- Push button in a robot's rear rim that holds the dirt bin and lets it go. 600,000 a year.
- Datum: guide axis, z = 0 on the bin's top, y forward, mm. Robot centre at y 158.
- Bin: round well, 13.2 across, narrowing to 12.4 at its floor, z -36; below that a 4.3 hole through 2 of plastic, for a post with a 2.2 screw and washer. A spring 12 across stands on the floor and pushes up at z -29 with 3 to 5 N. A channel 12.6 wide runs forward to y 23.3, floor at z -5.1.
- Chassis roof at z 0.5, 3 thick, with a catch edge at y 16.9, 14 wide. Behind y 12 it is cut away under the rim gap.
- Rim gap: half-width 35.5 at y 10, 55 at y -15. Continue the rim: radius 156.5 at z 12, 172.5 at z 4.2.
- Fingers press up to 35 off centre. The bin pulls back with 15 N.

The button is wide and its guide is narrow, so tilting is the problem. A press at distance e jams when e exceeds the guided length over twice the friction. With 29 mm of guide and friction of 0.35 that is 41 mm, beyond the 35 mm asked. A press at the cap's outermost corners could still stick.

The guide is a cross of 2 mm ribs. A solid stem that thick would sink as it cools. It has 0.15 to 0.2 mm of play in the tapered well. A post takes the screw and washer that stop the upward stroke. To leave the mould it has to run on up through the cross, and it is 5 mm thick where it meets the 2 mm cap: expect a shallow sink mark above it.

A tongue 2.5 mm thick runs forward in the channel and lands on its floor after 2.6 mm. Its tooth overlaps the catch edge by 1.8 mm in height, so a full press clears it by 0.8 mm. The tooth's front is a 31° ramp, which ducks by itself as the bin slides in. The bin's 15 N acts 2.65 mm above the tongue's middle and loads its neck at the guide, 3.9 mm wide, with about 11 MPa; ABS yields near 40.

It is one ABS moulding, and the cap follows the rim with 0.7 mm of gap.

The part in FreeCAD (millimetres):

```python
"""Bin release. The origin is on the floor at the robot's centre: the guide's axis is at y -158, the bin's top at z 69."""

import math
import FreeCAD as App
import Part
from FreeCAD import Vector

WALL = 2
DRAFT = 0.6
PILOT = {2.2: 1.75, 2.9: 2.3}  # holes for thread-forming screws
BELLY = 10
REAR_RIM = [(151.5, 78.2), (155.2, 78.4), (156.5, 81), (169.5, 77.5), (172.5, 73.2)]
RELEASE_SEAM = [(35.5, -148), (55, -173)]
BIN_TOP = 69
RELEASE_Y = -158
RELEASE_SEAT = 33
RELEASE_SKIRT = 40
TONGUE_LOW = 66.5
TOOTH_Y = -141


def outline(points):
    """A flat face through points."""
    return Part.Face(Part.makePolygon(points + [points[0]]))


def box(x0, x1, y0, y1):
    return [(x0, y0), (x1, y0), (x1, y1), (x0, y1)]


def rect(w, h, at=(0, 0)):
    return box(at[0] - w / 2, at[0] + w / 2, at[1] - h / 2, at[1] + h / 2)


def both(*half):
    """Corners that are symmetric about x = 0, from the right half, listed from front to rear."""
    return [(-x, y) for x, y in half] + list(reversed(half))


def prism(corners, z0, z1, draft=DRAFT):
    """A solid from z0, where it has its size, to z1. The corners run counter-clockwise, the walls lean in by the draft."""
    inset = abs(z1 - z0) * math.tan(math.radians(draft))
    start = [Vector(x, y, z0) for x, y in corners]
    end = []
    for i, p in enumerate(start):
        a = (p - start[i - 1]).normalize()
        b = (start[(i + 1) % len(start)] - p).normalize()
        k = inset / (1 + a.dot(b))
        end.append(Vector(p.x - k * (a.y + b.y), p.y + k * (a.x + b.x), z1))
    walls = [outline([start[i - 1], start[i], end[i], end[i - 1]]) for i in range(len(start))]
    return Part.Solid(Part.makeShell([outline(start), outline(end)] + walls))


def spun(*profile):
    """The profile (r, z) revolved about the z axis."""
    return outline([Vector(r, 0, z) for r, z in profile]).revolve(Vector(0, 0, 0), Vector(0, 0, 1), 360)


def across(profile, x0, x1):
    """A profile (y, z) extruded along x."""
    return outline([Vector(x0, y, z) for y, z in profile]).extrude(Vector(x1 - x0, 0, 0))


def post(r, z0, z1, at, draft):
    """A round post from z0, where it has radius r, to z1. It gets thinner by the draft."""
    r1 = r - (z1 - z0) * math.tan(math.radians(draft))
    return Part.makeCone(r, r1, z1 - z0, Vector(at[0], at[1], z0))


def release_gap(inset=0, front=-140):
    (x0, y0), (x1, y1) = RELEASE_SEAM
    return both((x0 - inset, front), (x0 - inset, y0), (x1 - inset, y1), (x1 - inset, -190))


stem, skirt = (0, RELEASE_Y), REAR_RIM[-1][1] - 0.6
release = spun(*REAR_RIM, (172.5, skirt), (170.4, skirt), (168.3, 75.7), (157.8, 78.6), (156.4, 76.4), (151.5, 76.2))
release = release.common(prism(release_gap(0.7), skirt, 85, 1))

# the cross-ribbed guide, long enough for a press 35 off centre, the post for its screw, the tongue with the catch
under_cap = spun((140, BELLY), (175, BELLY), (175, 75), (157.4, 79.6), (155.6, 77.4), (140, 77.2))
guide = prism(rect(13, WALL, stem), 80, RELEASE_SKIRT).fuse(prism(rect(WALL, 13, stem), 80, RELEASE_SKIRT))
guide = guide.fuse(post(2, RELEASE_SEAT - WALL, 80, stem, -DRAFT))
release = release.fuse(guide.common(under_cap))
release = release.cut(post((PILOT[2.2] + 0.08) / 2, RELEASE_SEAT - WALL, RELEASE_SEAT + 8, stem, DRAFT))

rib = [(RELEASE_Y + 5.3, TONGUE_LOW), (-147, TONGUE_LOW), (-147, BIN_TOP), (-150.6, BIN_TOP), (-150.9, 77.2), (RELEASE_Y + 5.2, 77.2)]
release = release.fuse(across(rib, -3, 3).common(prism(box(-2.1, 2.1, RELEASE_Y, TOOTH_Y), 77.2, TONGUE_LOW, 1)))
release = release.fuse(prism(box(-6, 6, -150.4, TOOTH_Y + 6), BIN_TOP, TONGUE_LOW, 1))
tooth = [(TOOTH_Y, BIN_TOP), (TOOTH_Y + 5, BIN_TOP), (TOOTH_Y + 1.2, BIN_TOP + 2.3), (TOOTH_Y, BIN_TOP + 2.3)]
release = release.fuse(across(tooth, -5, 5))

result = release.removeSplitter()
Part.show(result)
```
